Inside a robot joint, this shaft links motor, gear input and brake, while a Ø16 wire tube turns slowly through its middle. All positions are in mm from the gear end.

- 0 to 14: gear cam, bore Ø22 with two flats 20.04 apart
- 28.7 to 32.7: lip seal for Ø25, pushed on from the gear end
- 34.7 to 41.7 and 98 to 105: bearings 25 × 37 × 7; the first must hold thrust both ways
- 50.5 to 90.5: motor rotor, bore Ø28, fitted from the gear end
- 108.8 to 115.6: brake washers, bore Ø22.1 with flats 20.6 apart
- From 115.6: encoder hub, bore Ø20, 2.8 mm thick at its bore, which also holds the brake springs' 408 N
- Speed 2,020 rpm; torque up to 5.1 N m in a brake stop
- Needed: 8,000 a year

The wire tube sets the bore: Ø17 leaves 0.5 mm all round. The gear's Ø22 seat with its flats then leaves only 1.5 mm of wall, so I choose 42CrMo4. As a plain 20 × 17 tube that section sees 5,100 × 10 / 7,508 = 7 MPa in a brake stop.

The shaft is turned from bar, its flats are milled and its seats ground. Diameters fall from the middle toward both ends, so every piece slides on from its own side. A Ø31 collar stops the rotor, which is bonded on Ø27.96. The front bearing sits between a shoulder and a snap ring in a Ø24 groove, and so takes thrust both ways.

A 15° cone before the Ø25 journal opens the seal's lip without cutting it. At the brake, two flats 20.4 mm apart drive the washers. The encoder hub presses on Ø20.04, and a snap ring behind it takes the brake springs' push.

The model, in CadQuery:

```python
"""Large motor shaft. Its gear end, from which the listed positions count toward +z, lies at z = -69.5."""

import math
import cadquery as cq

SLIP = 0.02
PRESS = 0.02
BEARING_FIT = 0.005  # k5, ground on the motor shafts
GLUE_LINE = 0.05
LEAD_IN = 0.5
EDGE = 0.3
MOTOR_BEARING = (12.5, 14.4, 18.5, 7)  # 6805: bore, between the rings, outside, width
SHAFT_BORE, SHAFT_NOSE, SHAFT_FLATS, SHAFT_BODY, SHAFT_COLLAR = 8.5, 11, 20, 14, 15.5
BRAKE_SEAT, BRAKE_FLATS, HUB_SEAT = 11, 20.4, 10
JOURNAL_RING = (12, 13.75, 1.2)
SHAFT_RING = (9.6, 11.35, 1.2)
BEARING_SUNK, SHAFT_RING_AT = 2.8, 10.9
SEAL_RAMP = (11.75, 15)  # the cone that opens the seal's lip: smallest radius, angle
DECK = 9.5
WINDING_GAP = 2.5
FRICTION_WASHER = 1
LINING = 1
STAR_AT = 3.35
LINED_WASHER = FRICTION_WASHER + GLUE_LINE + LINING
BRAKE_AT = STAR_AT - LINED_WASHER
MOTOR_HUB_AT = 8.1
SHAFT_END = 13.3

# The large joint module. Its axis is z with the output at -z, and round sizes are radii.
out = 88  # axes' crossing to the middle of the output's flat ring
flange = 16  # middle of the flat ring to the gear's face
gear_length = 42
spline = (41, 55, 14)  # circular spline: pitch radius, outside, width
adapter = 5
stator = (29, 42.5, 40, 5)  # bore, outside, stack, end winding
deck = 38  # top of the motor's rear wall

gear_face = -out + flange
gear_back = gear_face + gear_length
seat = gear_back + adapter
bearing_back = seat - BEARING_SUNK
bearing_front = bearing_back - MOTOR_BEARING[3]
ceiling = deck - DECK
stack_end = ceiling - WINDING_GAP - stator[3]
cam_start = gear_face + 2.5
cam_end = cam_start + spline[2]

SHAFT_SEATS = (SHAFT_NOSE + PRESS, MOTOR_BEARING[0] + BEARING_FIT, HUB_SEAT + PRESS)

nose, journal, hub = SHAFT_SEATS
body = SHAFT_BODY - SLIP
brake_seat = BRAKE_SEAT - 0.05
brake, end = deck + BRAKE_AT, deck + SHAFT_END
low, high = deck + SHAFT_RING_AT - 0.1, deck + SHAFT_RING_AT + SHAFT_RING[2]
groove, (ramp, slope) = bearing_front - JOURNAL_RING[2] - 0.1, SEAL_RAMP

# (radius, height) corners of the turned section
motor_shaft_section = [
    (SHAFT_BORE, cam_start),
    (nose - LEAD_IN, cam_start),
    (nose, cam_start + LEAD_IN),
    (nose, cam_end),
    (ramp, cam_end),
    (journal, cam_end + (journal - ramp) / math.tan(math.radians(slope))),
    (journal, groove),
    (JOURNAL_RING[0], groove),
    (JOURNAL_RING[0], bearing_front),
    (journal, bearing_front),
    (journal, bearing_back),
    (body - EDGE, bearing_back),
    (body, bearing_back + EDGE),
    (body, stack_end),
    (SHAFT_COLLAR, stack_end),
    (SHAFT_COLLAR, stack_end + 3),
    (SHAFT_BODY, stack_end + 3),
    (SHAFT_BODY, ceiling),
    (journal, ceiling),
    (journal, brake - EDGE),
    (journal - EDGE, brake),
    (brake_seat, brake),
    (brake_seat, deck + MOTOR_HUB_AT),
    (hub, deck + MOTOR_HUB_AT),
    (hub, low),
    (SHAFT_RING[0], low),
    (SHAFT_RING[0], high),
    (hub, high),
    (hub, end - EDGE),
    (hub - EDGE, end),
    (SHAFT_BORE + LEAD_IN, end),
    (SHAFT_BORE, end - LEAD_IN),
]

shaft = cq.Workplane("XZ").polyline(motor_shaft_section).close().revolve(360, (0, 0), (0, 1))

nose_flats = (
    cq.Workplane("XY", origin=(0, 0, cam_start))
    .pushPoints([(0, side * (SHAFT_FLATS / 2 + 2)) for side in (1, -1)])
    .box(2 * SHAFT_NOSE, 4, spline[2], centered=(True, True, False))
)
brake_flats = (
    cq.Workplane("XY", origin=(0, 0, brake))
    .pushPoints([(0, side * (BRAKE_FLATS / 2 + 2)) for side in (1, -1)])
    .box(2 * BRAKE_SEAT, 4, SHAFT_END, centered=(True, True, False))
)

result = shaft.cut(nose_flats).cut(brake_flats)
```
